A touchscreen stands out in front of a robot's body on a pair of arms. Design one arm for both sides.

Datum: the bolt in the front post, distances forward and up.

- Posts: M5 cross bolts at 0 and 150 mm behind, on one level. The arm lies flat against the posts' outer sides.
- It passes through a slot in the body shell, 6 wide and 53 high, centred on that level.
- Screen's tilt axis: 232 forward, 18 up. A cross-piece above the hinges has M5 screws 17 and 47 behind this axis and 12 below it. Screen and cross-piece must lift off as one unit.
- The screen's back lies 7.5 ahead of the axis when upright, and must stop there.
- Load per arm: 55 N down, 274 forward, from a visitor's hand and the screen.
- Visible, indoors. 40 a year.

All the interfaces lie in one upright plane, so a flat plate does the job without a bend. I laser-cut it from 3 mm 5052 aluminium and paint it black. Unhanded, it fits either side.

In front of the posts it is 50 deep, which leaves 1.5 above and below in the shell's slot. At the front bolt the load gives 55 x 0.274 = 15 N m. Through the bolt hole that is 15,100 / 1250 = 12 MPa, and beside the windows about 16; both are far below the metal's yield of about 190. Between the posts, where the moment fades, the plate tapers to 20.

Two slots, 5.3 wide and open at the top, take the cross-piece's screws. The whole screen drops in, rests on the slots' floors, and is then tightened. Under the slots 29 mm of plate remains.

The tip ends 7.5 ahead of the tilt axis, so it is itself the upright stop. Two windows of 52 x 24 lie along the arm.

The model, in build123d:

```python
"""Screen arm."""

from functools import cache
from build123d import *

SCREEN_AT = (0, -339, 585)
SCREEN_TILT = 40
CASE_SIZE = (292, 203, 34)
HINGE_BARREL = 13
HINGE_PAD = 1
PIVOT_DEPTH = CASE_SIZE[2] + HINGE_PAD + HINGE_BARREL / 2
YOKE_BOLT_Y = (17, 47)
YOKE_DROP = 12
ARM_Z, ARM_TAIL = (515, 565), 20
ARM_BOLT_Z = sum(ARM_Z) / 2
THICK = 3
POST_Y = 75
POST = 20
SIDES = (-1, 1)


def lifted(places, height):
    return [place * Pos(0, 0, height) for place in places]


def peg(places, d, start, end, mode=Mode.ADD):
    """A cylinder along each place's z axis."""
    with Locations(*lifted(places, (start + end) / 2)):
        Cylinder(d / 2, abs(end - start), mode=mode)


def bore(places, d, start, end):
    peg(places, d, start, end, Mode.SUBTRACT)


SCREEN = Location(SCREEN_AT, (90 - SCREEN_TILT, 0, 0))
TILT_AXIS = (SCREEN * Pos(0, 0, -PIVOT_DEPTH)).position


@cache
def make_screen_arm():
    """Flat; x runs rearward from midway between the posts, y up from the floor, so the front post's bolt is at (-75, 540). The cross-piece's screws drop into its slots, and its tip stops the screen upright."""
    tip, root, end = TILT_AXIS.Y - HINGE_BARREL / 2 - HINGE_PAD, POST / 2 - POST_Y, POST_Y + POST / 2
    seat = TILT_AXIS.Z - YOKE_DROP
    with BuildPart() as arm:
        with BuildSketch() as outline:
            Polygon((tip, ARM_Z[0]), (root, ARM_Z[0]), (end, ARM_BOLT_Z - ARM_TAIL / 2), (end, ARM_BOLT_Z + ARM_TAIL / 2), (root, ARM_Z[1]), (tip, ARM_Z[1]), align=None)
            fillet(outline.vertices().group_by(Axis.X)[0], 9)
            fillet(outline.vertices().group_by(Axis.X)[-1], 5)
            with Locations(*[(TILT_AXIS.Y + y, seat + 15) for y in YOKE_BOLT_Y]):
                SlotCenterToCenter(30, 5.3, rotation=90, mode=Mode.SUBTRACT)
            with Locations(*[(y, ARM_BOLT_Z) for y in (-205, -140)]):
                SlotOverall(52, 24, mode=Mode.SUBTRACT)
        extrude(amount=THICK)
        bore([Pos(s * POST_Y, ARM_BOLT_Z) for s in SIDES], 5.3, 0, THICK)
    return arm.part


result = make_screen_arm()
```
